Top of an air gripper, between robot and hand, feeding air at 1 bar. 500 a year.

Datum: robot face centre, x to the right as seen from the front, y rearward, depths down, mm.

- Robot: spigot 15 across, 4 long; M5 screws entering 5 to 6.5, on a 31.5 circle at front, left and right.
- M8 screw, head 13 × 5, clamps it to a 15 post topped at depth 11. A pocket 19 wide and 19.8 long, floor at depth 11.5, guides it sideways. It goes down 0.4 behind its place, clear of the O-rings, and an M4 screw draws it forward.
- Air core: rear face at y 18, 31 wide, depth 7.7 to 21.3. At depth 14.5: ports at x ±11, each with an O-ring 4 × 1.5 round it, M4 thread at x 0.
- Silicone hub round this core, depth 7 to 22, its rear ends 35.3 across and reaching y 16. Below it a 42 lower plate, depth 22 to 28, cut flat at y 17.7.
- Finger roots at 45° either side of front, 15 out, 15.5 wide, centred 3.35 outboard, reach depth 6. Their collars' tabs, 10 wide, 16 to 17.5 out, reach depth 4.5, pulling outward with 26 N.
- Rear: two M5 supply fittings; one 9 × 9 press-in return, joined to the right supply.
- Alkaline wiping.

The robot screws, the air and the finger tabs all meet here, so I make one piece, milled from stainless 303 bar. Stainless stands the cleaner, and 303 cuts easily.

A 42 mm disc, 7 mm thick, takes the M5 screws at full depth. Behind it a block 44 mm wide and 28 mm high gives room for the fittings. A boss 4 mm long reaches the post. It lets the M8 head sink until 4.5 mm is free for the robot's spigot, and leaves a 1.5 mm floor squeezed directly between head and post.

Beds 1 mm deep take the finger roots. Slots 1.8 mm deeper catch the tabs after 0.3 mm of play.

Each supply port narrows to a 2.5 mm hole through the seal face, and the M4 screw passes between them. The return bore sits low on the left, so a cross drilling and a riser join it to the right supply. Their mouths take press-in plugs.

CAD program (build123d, mm):

```python
"""Manifold plate. Z runs up from the block's underside: the robot face is at Z = 28, and a depth is 28 - Z."""

import math
from build123d import *

PLATE_D = 42
LOWER_T = 6
HUB_H = 15
UPPER_T = 7
UNDER = LOWER_T + HUB_H  # underside of the upper plate
TOP = UNDER + UPPER_T
MID = LOWER_T + HUB_H / 2  # height of the fingers' axes and the supply ports
EDGE = 0.4  # broken edges
LEAD_IN = 0.6
PILOT_PLAY = 0.04  # comes off the boss's radius
RIM_CHAMFER = 1
BLOCK_W = 44
BLOCK_FRONT, BLOCK_REAR = 14.5, 32.5
SHOULDER_R = 6
WAIST_R = 2.7  # a little over the cutter's
SHOULDER_END = BLOCK_FRONT - WAIST_R  # the shoulders run out in the waist
EDGE_SWEEP, EDGE_RUN_OUT = 35, 2.5  # the block's broken front edges follow the shoulders by this angle, and run out
MOUNT_PCD, MOUNT_D = 31.5, 5
MOUNT_ANGLES = (0, 180, 270)
MOUTH = 0.5  # chamfer at the holes of the robot face
COUNTERBORE_D, COUNTERBORE_DEPTH = 15, 9.5
CLEARANCE_D = 9
BOSS_D, BOSS_H = 19, 4  # carries the screw's head, and guides the plate sideways in the hub core
RECESS_W, RECESS_R, SEAL_FACE = 36, 3.2, 18  # takes the tail of the hub core
TAIL_CLEARANCE_D, TAIL_COUNTERBORE_D, TAIL_COUNTERBORE_DEPTH = 4.8, 8.6, 5
BED_START, BED_W, BED_R, BED_DEPTH = 13.6, 15.5, 2.6, 1  # in both plates, for each finger's root
SLOT_L, SLOT_W, SLOT_DEPTH, SLOT_PLAY, SLOT_LEAD_IN = 12.6, 2.8, 1.8, 0.3, 0.3  # in each bed, for the collar's tab
PORT_X = 11
PORT_D = 5
PORT_DRILL = 4.2
PORT_THREAD, PORT_DEPTH = 5.2, 6.6
ORIFICE_D = 2.5
LOW_PORT_X, LOW_PORT_Z = -16, 6
CARTRIDGE_D, CARTRIDGE_SEAT = 9, 9  # H7 bore for the cartridge fitting
WELL_D, WELL_DEPTH = 7, 13  # behind the cartridge
CROSS_D, CROSS_Y, CROSS_Z, RISER_Y = 4.8, 21.6, 7.5, 22.5  # join the low port to the right finger's port
CROSS_DEPTH = BLOCK_W / 2 - LOW_PORT_X - 1.5  # ends in the well
PLUG_D = 5
PLUG_SEAT = 4.5
DRILL_POINT = 140
POST_TOP = UNDER - BOSS_H  # the rigid stop of the stack
FINGER_ANGLE = 45  # of each finger's X, from straight ahead
PALM_CENTRE, PALM_R = (26, -32.5), 26
PALM_WALL = 3
CHAMBER_BACK = 10.2
CORE_FACE = 15  # the root seats here
CHAMBER_PALM = PALM_CENTRE[1] + PALM_R + PALM_WALL
NECK_Y = (CHAMBER_BACK + CHAMBER_PALM) / 2
FLANGE_T = 1  # behind the collar
COLLAR_T = 1.5
COLLAR_BACK = CORE_FACE + FLANGE_T
COLLAR_FRONT = COLLAR_BACK + COLLAR_T
DOWN = (Align.CENTER, Align.CENTER, Align.MAX)
SIDES = (-1, 1)
DRILLING_MOUTHS = (Location((BLOCK_W / 2, CROSS_Y, CROSS_Z), (0, 90, 0)), Location((PORT_X, RISER_Y, 0), (180, 0, 0)))


def finger_point(side, x, y):
    """Where a point of a finger's own frame lies in the gripper's plan."""
    a = math.radians(FINGER_ANGLE)
    return side * (x * math.sin(a) + y * math.cos(a)), y * math.sin(a) - x * math.cos(a)


def drilled(d, depth):
    """A drilled hole with its point, from z = 0 down."""
    point = d / 2 / math.tan(math.radians(DRILL_POINT / 2))
    with BuildPart(mode=Mode.PRIVATE) as hole:
        with BuildSketch(Plane.XZ):
            Polygon((0, 0), (0, -depth - point), (d / 2, -depth), (d / 2, 0), align=None)
        revolve(axis=Axis.Z)
    return hole.part


def rims(part, radius, z):
    """The round edges of that radius at that height."""
    return [e for e in part.edges().filter_by(GeomType.CIRCLE) if abs(e.radius - radius) < 1e-3 and abs(e.arc_center.Z - z) < 1e-3]


def plate_outline():
    """The upper plate's plan: a disc that runs through a waist into the block."""
    with BuildSketch(mode=Mode.PRIVATE) as plan:
        Circle(PLATE_D / 2)
        with Locations((0, BLOCK_FRONT)):
            Rectangle(BLOCK_W, BLOCK_REAR - BLOCK_FRONT, align=(Align.CENTER, Align.MIN))
        fillet([v for v in plan.vertices() if abs(v.Y - BLOCK_FRONT) < 1e-3 and abs(v.X) < BLOCK_W / 2 - 1], WAIST_R)
    return plan.sketch


def block_outline():
    """The block's plan below the plate, with the recess for the hub core."""
    with BuildSketch(mode=Mode.PRIVATE) as plan:
        with Locations((0, BLOCK_FRONT)):
            Rectangle(BLOCK_W, BLOCK_REAR - BLOCK_FRONT, align=(Align.CENTER, Align.MIN))
        RectangleRounded(RECESS_W, 2 * SEAL_FACE, RECESS_R, mode=Mode.SUBTRACT)
    return plan.sketch


def bed_outline(side, grown=0):
    """The bed for a finger's root, alike in both plates, grown all round. It runs out through the rim."""
    with BuildSketch(mode=Mode.PRIVATE) as bed:
        with Locations(finger_point(side, BED_START + PLATE_D / 4, NECK_Y)):
            RectangleRounded(BED_W + 2 * grown, PLATE_D / 2 + 2 * grown, BED_R + grown, rotation=side * FINGER_ANGLE)
    return bed.sketch


def tab_slots(grown=0):
    """A slot for each collar's tab, alike in both plates. Its outer flank keeps the finger on the hub core."""
    with BuildSketch(mode=Mode.PRIVATE) as slots:
        for side in SIDES:
            with Locations(finger_point(side, COLLAR_FRONT + SLOT_PLAY - SLOT_W / 2, NECK_Y)):
                SlotOverall(SLOT_L + 2 * grown, SLOT_W + 2 * grown, rotation=side * FINGER_ANGLE)
    return slots.sketch


def root_seats():
    """What is cut from a plate for both fingers, from z = 0 down: beds, slots and their lead-ins."""
    with BuildPart(mode=Mode.PRIVATE) as seats:
        for side in SIDES:
            extrude(bed_outline(side), -BED_DEPTH)
        extrude(tab_slots(), -BED_DEPTH - SLOT_DEPTH)
        with BuildSketch(Plane.XY.offset(-BED_DEPTH)):
            add(tab_slots(SLOT_LEAD_IN))
        extrude(amount=-SLOT_LEAD_IN, taper=45)
    return seats.part


def front_edge():
    """What is broken off the block's right front edge: up the side and round the shoulder."""
    with BuildPart(mode=Mode.PRIVATE) as bevel:
        with BuildLine(Plane.XZ.offset(-BLOCK_FRONT)):
            Line((BLOCK_W / 2, 0), (BLOCK_W / 2, TOP - SHOULDER_R))
            shoulder = CenterArc((BLOCK_W / 2 - SHOULDER_R, TOP - SHOULDER_R), SHOULDER_R, 0, EDGE_SWEEP)
            Line(shoulder @ 1, shoulder @ 1 + shoulder % 1 * EDGE_RUN_OUT)
        with BuildSketch():
            with Locations((BLOCK_W / 2, BLOCK_FRONT)):
                Polygon((-2 * EDGE, -EDGE), (EDGE, -EDGE), (EDGE, 2 * EDGE), align=None)
        sweep()
    return bevel.part


rear = Plane((0, BLOCK_REAR, 0), x_dir=(-1, 0, 0), z_dir=(0, 1, 0))
with BuildPart() as plate:
    with BuildSketch(Plane.XY.offset(UNDER)):
        add(plate_outline())
    extrude(amount=UPPER_T)
    chamfer([e for e in plate.edges().group_by(Axis.Z)[-1] if e.center().Y < BLOCK_FRONT + 1e-3], RIM_CHAMFER)
    with BuildSketch():
        add(block_outline())
    extrude(amount=UNDER)
    chamfer([e for e in plate.edges().group_by(Axis.Z)[0] if BLOCK_FRONT + 1 < e.center().Y < SEAL_FACE + 1e-3 and abs(e.center().X) < RECESS_W / 2 + 1e-3], LEAD_IN)
    # shoulders
    with BuildSketch(rear):
        with Locations((0, TOP - SHOULDER_R)):
            Rectangle(BLOCK_W, SHOULDER_R, align=(Align.CENTER, Align.MIN))
            SlotOverall(BLOCK_W, 2 * SHOULDER_R, mode=Mode.SUBTRACT)
    extrude(amount=SHOULDER_END - BLOCK_REAR, mode=Mode.SUBTRACT)
    add([front_edge(), front_edge().mirror(Plane.YZ)], mode=Mode.SUBTRACT)
    # boss, and the central screw's hole
    with Locations((0, 0, UNDER)):
        Cylinder(BOSS_D / 2 - PILOT_PLAY, BOSS_H, align=DOWN)
    chamfer(rims(plate, BOSS_D / 2 - PILOT_PLAY, POST_TOP), EDGE)
    with Locations((0, 0, TOP)):
        CounterBoreHole(CLEARANCE_D / 2, COUNTERBORE_D / 2, COUNTERBORE_DEPTH, TOP - POST_TOP)
        with Locations(*[Vector(MOUNT_PCD / 2, 0).rotate(Axis.Z, a) for a in MOUNT_ANGLES]):
            Hole(MOUNT_D / 2, UPPER_T)
    chamfer(rims(plate, COUNTERBORE_D / 2, TOP) + rims(plate, MOUNT_D / 2, TOP), MOUTH)
    with Locations(Location((0, 0, UNDER), (0, 180, 0))):
        add(root_seats(), mode=Mode.SUBTRACT)
    # supply ports
    with Locations(rear):
        with Locations(*[(side * PORT_X, MID) for side in SIDES]):
            Cylinder(PORT_D / 2, PORT_THREAD, align=DOWN, mode=Mode.SUBTRACT)
            add(drilled(PORT_DRILL, PORT_DEPTH), mode=Mode.SUBTRACT)
            Cylinder(ORIFICE_D / 2, BLOCK_REAR - SEAL_FACE, align=DOWN, mode=Mode.SUBTRACT)
        # tail screw
        with Locations((0, MID)):
            CounterBoreHole(TAIL_CLEARANCE_D / 2, TAIL_COUNTERBORE_D / 2, TAIL_COUNTERBORE_DEPTH, BLOCK_REAR - SEAL_FACE)
        # low port
        with Locations((-LOW_PORT_X, LOW_PORT_Z)):
            CounterSinkHole(CARTRIDGE_D / 2, CARTRIDGE_D / 2 + EDGE, CARTRIDGE_SEAT, 90)
            Cylinder(WELL_D / 2, WELL_DEPTH, align=DOWN, mode=Mode.SUBTRACT)
    # cross drilling from the right side, and riser from below
    for mouth, depth in zip(DRILLING_MOUTHS, (CROSS_DEPTH, MID)):
        with Locations(mouth):
            CounterSinkHole(PLUG_D / 2, PLUG_D / 2 + EDGE, PLUG_SEAT, 90)
            add(drilled(CROSS_D, depth), mode=Mode.SUBTRACT)

result = plate.part
```
